Needed: 240 a year of the part that joins an electric cylinder's foot to its pitch pin.

- Datum: pin axis (y); z runs up the leg, x toward the machine's middle.
- The cylinder's flat foot lies at z = 64, with a 40 mm locating bore 5 mm deep and M10 threads at (±57, ±56).
- A joint block fills y = ±50 on the pin. With the leg upright it reaches 42.5 mm each way in x and 26 mm above the axis; it does not pitch with the leg.
- Pin: 25 mm, 143 mm from head to shoulder; head 38 mm with flats 32 apart, M20 nut. It must turn with this part.
- Below the axis the part passes between two bracket cheeks 88.2 mm apart. Each is 37.9 mm thick in x, 80 mm wide in y and tops out 5 mm below the axis when the leg leans neither way.
- The leg pitches 47° toward +x and 20° back.
- It also leans up to 57°, to one side on half the legs and to the other on the rest, but never at full pitch too. The lean axis runs along x, 42 mm below the pin's. Leaning dips an ear between the cheeks, where the gap's floor lies 61 mm below the lean axis.
- 13.5 kN along z, both ways. Indoors.

The pin wants support on both sides of the block, and the cylinder wants a flat seat. That makes two ears under a plate, milled from one piece of 6061 so that the pin holes can be reamed in line.

The ears stand 100.2 mm apart and are 22.9 mm thick. They are rounded to about 40 mm radius round the pin, so they turn in the 88.2 mm gap at any pitch. A pocket 3 mm deep keys the pin's head.

The plate is 12 mm thick. A 39.94 mm spigot centres it on the cylinder and four M10 screws hold it, each taking 3.4 kN when the leg pulls. At 47° of pitch a plain plate's edge would sink 15 mm below the pin's axis, and the plate would cut into the bracket's cheek. So that end is notched, 22 mm deep and 92 mm wide, between the screws. The other end is notched alike, so the fork fits either way round.

CAD program (CadQuery, mm):

```python
"""Foot fork. Origin on the pitch axis (y), z along the leg."""

import cadquery as cq

LEAD_IN = 0.8
PILOT_PLAY = 0.06
JOINT_FLOAT = 0.2
ROOT_R = 7
CROSS_W = 97
PIN_D = 25
PIN_GRIP = 146
PIN_HEAD = 38
PIN_AF = 32
BUSH_WALL = 1.5
PIN_SINK = 3  # so deep a pin's head lies in the pocket that keys it
EAR_GAP = CROSS_W + 2 * BUSH_WALL + JOINT_FLOAT
EAR_R, FORK_PLATE_L, FORK_PLATE_Z, FORK_PILOT, FORK_PILOT_H = 40, 138, 52, 40, 4
FORK_HOLES = [(x, y) for x in (-57, 57) for y in (-56, 56)]
FORK_NOTCH_W, FORK_NOTCH_R = 92, 10  # the plate passes the bracket's cheek at full pitch
CASE_Z = 64
CLEAR = {3: 3.4, 4: 4.5, 5: 5.5, 6: 6.6, 8: 9, 10: 11}

EAR = [(-EAR_R, -EAR_R), (EAR_R, -EAR_R), (EAR_R, FORK_PLATE_Z), (FORK_PLATE_L / 2, FORK_PLATE_Z), (FORK_PLATE_L / 2, CASE_Z),
       (-FORK_PLATE_L / 2, CASE_Z), (-FORK_PLATE_L / 2, FORK_PLATE_Z), (-EAR_R, FORK_PLATE_Z)]
NOTCH_X0, NOTCH_X1 = EAR_R + ROOT_R, FORK_PLATE_L / 2 + FORK_NOTCH_R + 2

# ears and plate in one profile, then the gap between the ears
roots = cq.selectors.NearestToPointSelector((EAR_R, 0, FORK_PLATE_Z)) + cq.selectors.NearestToPointSelector((-EAR_R, 0, FORK_PLATE_Z))
fork = (
    cq.Workplane("XZ")
    .polyline(EAR).close()
    .extrude(PIN_GRIP / 2, both=True)
    .edges("|Y").edges(roots).fillet(ROOT_R)
    .edges("|Y").edges("<Z").fillet(EAR_R - 1)
)
gap = (
    cq.Workplane("XY", origin=(0, 0, -EAR_R))
    .rect(2 * FORK_PLATE_L, EAR_GAP)
    .extrude(FORK_PLATE_Z + EAR_R)
)
fork = fork.cut(gap)

# round spigot with a chamfered end
pilot = (
    cq.Workplane("XY", origin=(0, 0, CASE_Z))
    .circle((FORK_PILOT - PILOT_PLAY) / 2)
    .extrude(FORK_PILOT_H)
    .faces(">Z").chamfer(LEAD_IN)
)
fork = fork.union(pilot)

notches = (
    cq.Workplane("XY", origin=(0, 0, FORK_PLATE_Z))
    .pushPoints([(s * (NOTCH_X0 + NOTCH_X1) / 2, 0) for s in (-1, 1)])
    .rect(NOTCH_X1 - NOTCH_X0, FORK_NOTCH_W)
    .extrude(CASE_Z - FORK_PLATE_Z)
    .edges("|Z").fillet(FORK_NOTCH_R)
)
fork = fork.cut(notches)

# the pocket that holds a pin's head by its flats
pin_seat = (
    cq.Workplane("XZ", origin=(0, -PIN_GRIP / 2, 0))
    .rect(PIN_AF + JOINT_FLOAT, PIN_HEAD + 1)
    .extrude(-PIN_SINK)
    .edges("|Y").fillet(PIN_HEAD // 4)
)
fork = fork.cut(pin_seat)

# pin bore with a lead-in at both mouths
pin_bore = cq.Workplane("XZ").circle(PIN_D / 2).extrude(PIN_GRIP / 2, both=True)
fork = (
    fork.cut(pin_bore)
    .edges("%CIRCLE")
    .filter(lambda e: abs(e.radius() - PIN_D / 2) < 0.01 and abs(e.Center().y) > EAR_GAP / 2 + 1)
    .chamfer(LEAD_IN)
)

fork_holes = (
    cq.Workplane("XY", origin=(0, 0, FORK_PLATE_Z))
    .pushPoints(FORK_HOLES)
    .circle(CLEAR[10] / 2)
    .extrude(CASE_Z - FORK_PLATE_Z)
)
result = fork.cut(fork_holes)
```
